- Closes the rear end of a robot's wire feeder case, and gives the stay of its side door something to catch on.
- Datum: underside of the case floor at its middle; y sideways, door at -y, z up.
- Floor: 2 mm steel, ending 97.5 mm behind the middle. The wall's outer face is flush with that end.
- Side panels: inner faces at y -71.5 (the door) and 73. Top panels: underside at z 196.5.
- Passages: a 12 mm wire socket at y -18.5, z 109.5; two M12 cable glands at y 30 and 56, z 110.
- Door stay: 3 mm thick, 87 to 90 mm behind the middle. It swings about y -75.5, z 19.5, with an outer radius of 66 mm and a hook out to 80 mm. The hook must stop at y -64, against a 3 mm rubber buffer.
- The case is of thin steel sheet. 300 a year.

Wall and door catch are one piece of 2 mm DC01, laser cut and welded into the case, so the catch needs no bracket of its own.

The wall is 138 mm wide and rises from the floor's top face to z 196.5, where the top panels close over it. It ends 2.5 mm short of the door and 4 mm short of the other side panel, so it never holds them off their seats. A 13 mm hole passes the wire socket, and two of 12.3 mm take the glands.

At the door side a lug is bent inward. It reaches 14 mm from the outer face, past the stay's plane. The lug starts at z 87.5, which is 68 mm above the hinge, so the stay's 66 mm arc passes below it while the 80 mm hook strikes it. Notches of 3 mm above and below the lug let it bend without tearing the wall.

The model, in CadQuery:

```python
"""Rear wall. With a lug that the door's stay hooks behind."""

import cadquery as cq

FEEDER_L = 195
FEEDER_W = 146
FEEDER_H = 198
CASE_T = 2
DOOR_T = 1.5
SILL_H = 18
WIRE_Y = -18.5
WIRE_GROOVE = 0.9
ROLL_D = 30
ROLL_Z = 95
STAY_R = (54, 66)
STAY_HOOK = 80
CATCH_L = 14

CASE_SIDE, CASE_TOP = FEEDER_W / 2, FEEDER_H - DOOR_T
WIRE_Z = ROLL_Z + ROLL_D / 2 - WIRE_GROOVE / 2
HINGE_AT = (0, -CASE_SIDE - 2.5, SILL_H + 1.5)
GLAND_Y, GLAND_Z = (30, 56), 110  # for a power and a signal lead: in at the rear, and out at the front to the monitor
CASE_FLAT = CASE_SIDE - 2 * CASE_T

CATCH_Z = (HINGE_AT[2] + STAY_R[1] + 2, HINGE_AT[2] + STAY_HOOK + 1)

half, (low, high) = FEEDER_L / 2, CATCH_Z
bend = 2 * CASE_T  # outer radius of the lug's bend

# The lug: a bent strip that runs into the wall
lug = (
    cq.Workplane("XY", origin=(half, -CASE_FLAT, low))
    .moveTo(-CATCH_L, 0)
    .lineTo(-bend, 0)
    .tangentArcPoint((0, bend), relative=False)
    .lineTo(0, 6)
    .lineTo(-CASE_T, 6)
    .lineTo(-CASE_T, bend)
    .tangentArcPoint((-bend, CASE_T), relative=False)
    .lineTo(-CATCH_L, CASE_T)
    .close()
    .extrude(high - low)
)

# The gap in the wall's edge around the lug
gap = cq.Workplane("XY", origin=(0, -CASE_FLAT, low - 3)).box(half, 6, high - low + 6, centered=False)

wall = (
    cq.Workplane("XY", origin=(half - CASE_T, 0, CASE_T))
    .box(CASE_T, 2 * CASE_FLAT, CASE_TOP - CASE_T, centered=(False, True, False))
    .cut(gap)
    .union(lug)
)

# For the liner socket and the glands
wall = (
    wall.faces(">X")
    .workplane(origin=(half, 0, 0))
    .pushPoints([(WIRE_Y, WIRE_Z)])
    .hole(13, CASE_T)
    .faces(">X")
    .workplane(origin=(half, 0, 0))
    .pushPoints([(y, GLAND_Z) for y in GLAND_Y])
    .hole(12.3, CASE_T)
)

result = wall
```
